Two of these, one along each side wall, hold up the drive unit of a tugger. The unit's top plate bolts up against the rail's underside, 184 mm above the floor.

Measure lengths from the rear face of the front bulkhead, and widths inward from the side wall. The next bulkhead's front face is 467 mm away. Both bulkheads are 4 mm thick and can be slotted, centred 20 mm in.

Three M8 × 16 screws come up from below through the 8 mm top plate, at 162, 232 and 302 mm, all 20 mm in. Cables run overhead from height 200.

Each rail takes 315 N upward from the drive's spring and 220 N fore and aft, which acts at the floor. It takes up to 730 N upward when the whole vehicle is hoisted by that plate. Make 300 a year.

A flat bar welded along the side wall and to both bulkheads is enough, since all the loads are small and close to the wall. At hoisting, 730 N × 20 mm = 14.6 N m. The eye bolts in the top plate stand only 12 mm ahead of the rear screw, so count it all there. Spread over 40 mm of plate, that is 730×20/(40×8²/6) = 34 MPa, still far below the 235 MPa at which S235 yields. Pulling at floor level puts 220×184/140 = 290 N on an end bolt, which is less, even with all the spring's 315 N on top.

The screws set the thickness. They come through an 8 mm plate with 8 mm to spare, and 8 mm of S235 gives them one diameter of thread. The rail's top then lies at 192, under the cables.

The blank is laser cut, 40 mm wide, which puts the bolts on its centreline. A 20 mm tab at each end fills the bulkhead's thickness and sets the height for welding. The M8 holes are tapped after welding, so that heat does not spoil the threads. The rail is then powder coated with the body, with its threads plugged to keep the powder out.

The part in CadQuery (millimetres):

```python
"""Drive rail.

X runs rearward from the vehicle's nose, and the front bulkhead's rear face lies at x = 370.
Y = 0 is the rail's centreline, 20 mm in from the side wall. Z counts up from the floor.
"""

import cadquery as cq

PLATE = 4
THICK = 8
BULKHEADS = (366, 837)
TAB = 20
DRIVE_X = 580
DRIVE_PLATE_Z = 176
RAIL_W = 40
RAIL_Z = DRIVE_PLATE_Z + THICK
RAIL_BOLTS = [(x, 0) for x in (-48, 22, 92)]

LENGTH = BULKHEADS[1] - BULKHEADS[0] - PLATE

rail = cq.Workplane("XY", origin=(BULKHEADS[0] + PLATE, 0, RAIL_Z)).box(
    LENGTH, RAIL_W, THICK, centered=(False, True, False)
)

# Tabs through the bulkheads, one at each end
tabs = cq.Workplane("XY", origin=(BULKHEADS[0], 0, RAIL_Z)).box(
    LENGTH + 2 * PLATE, TAB, THICK, centered=(False, True, False)
)

rail = (
    rail.union(tabs)
    .faces(">Z")
    .workplane(origin=(DRIVE_X, 0, 0))
    .pushPoints(RAIL_BOLTS)
    .hole(8)
)

result = rail
```
